After each squeeze the trigger of a caulking gun must swing open by itself. It turns 49° on a 6 mm rivet, and its tip is 113 mm from the rivet's axis. There the spring should give at least 2.5 N with the trigger open and no more than 10 N with it closed. The trigger is a channel, 15.2 mm wide inside, that runs forward and down from the rivet at roughly 40°. The handle's inner back is a wall 19.2 mm behind the rivet's axis and runs straight down for more than 60 mm. 200,000 a year go into tools that see rain, dust and some 8,000 squeezes.

Two surfaces that open like scissors about a rivet suit a torsion spring: one leg lies in the trigger's channel, the other against the handle's back. Legs of 56 and 46 mm keep the contact forces low and need no hooks or holes.

The 49° swing would overstress a small coil, so I make it large: 2 mm spring wire at 9.5 mm mean radius, with 4.3 turns. It hangs loosely on the rivet by its 17 mm inside, and at 13.3 mm long it fits the channel.

Counting the legs' own bending as 0.6 turn, the rate is Ed⁴/(64DN) = 553 N mm per radian. Fitted 36° from its free shape it gives 347 N mm, or 3.1 N at the tip. Closed, at 85°, it gives 820 N mm, or 7.3 N. The stress is then 32M/(πd³) = 1,040 MPa, before the correction for curvature. The spring is stress relieved after coiling and blackened.

The model, in CadQuery:

```python
"""Trigger spring, drawn as fitted with the trigger open.

It is wound up 36° here: coil it with the legs 98° apart, not the 62° drawn.
"""

from math import cos, radians, sin
import cadquery as cq

PIVOT_RIVET = (6, 4.2, 9, 1.8, 7.2)
TRIGGER_COIL = (2, 9.5, 4, 2.6, 36)
TRIGGER_LEGS = (221.2, 56), (282.9, 46)  # direction and length


def polar(start, length, angle):
    return start[0] + length * cos(radians(angle)), start[1] + length * sin(radians(angle))


def bent_wire(d, path):
    start, direction = path.startPoint(), path.tangentAt(0)
    return cq.Workplane(cq.Plane(origin=start, normal=direction)).circle(d / 2).sweep(path, transition="transformed")


def trigger_spring():
    """Centre line. The coil hangs on the pivot rivet; one leg lies in the trigger, one on the handle's back."""
    wire, radius, turns, pitch, _ = TRIGGER_COIL
    (first, first_l), (second, second_l) = TRIGGER_LEGS
    wrap = 360 * turns + 180 + first - second
    centre = polar((0, 0), radius - wire / 2 - PIVOT_RIVET[0] / 2, (first + second) / 2)

    # First leg, towards the coil
    angle, y = first - 90, -pitch * wrap / 720
    x, z = polar(centre, radius, angle)
    end_x, end_z = polar((x, z), first_l, first)
    edges = [cq.Edge.makeLine(cq.Vector(end_x, y, end_z), cq.Vector(x, y, z))]

    # Coil: each half turn climbs, and a short flat arc follows it
    halves = int(wrap / 180)
    for turn, rise in [(180, pitch * wrap / 360 / halves), (wrap / halves - 180, 0)] * halves:
        angle -= turn
        y += rise
        x, z = polar(centre, radius, angle)
        last = edges[-1]
        edges.append(cq.Edge.makeTangentArc(last.endPoint(), last.tangentAt(1), cq.Vector(x, y, z)))

    # Second leg, away from the coil
    end_x, end_z = polar((x, z), second_l, second)
    edges.append(cq.Edge.makeLine(edges[-1].endPoint(), cq.Vector(end_x, y, end_z)))
    return cq.Wire.assembleEdges(edges)


TRIGGER_SPRING = trigger_spring()

result = bent_wire(TRIGGER_COIL[0], TRIGGER_SPRING)
```
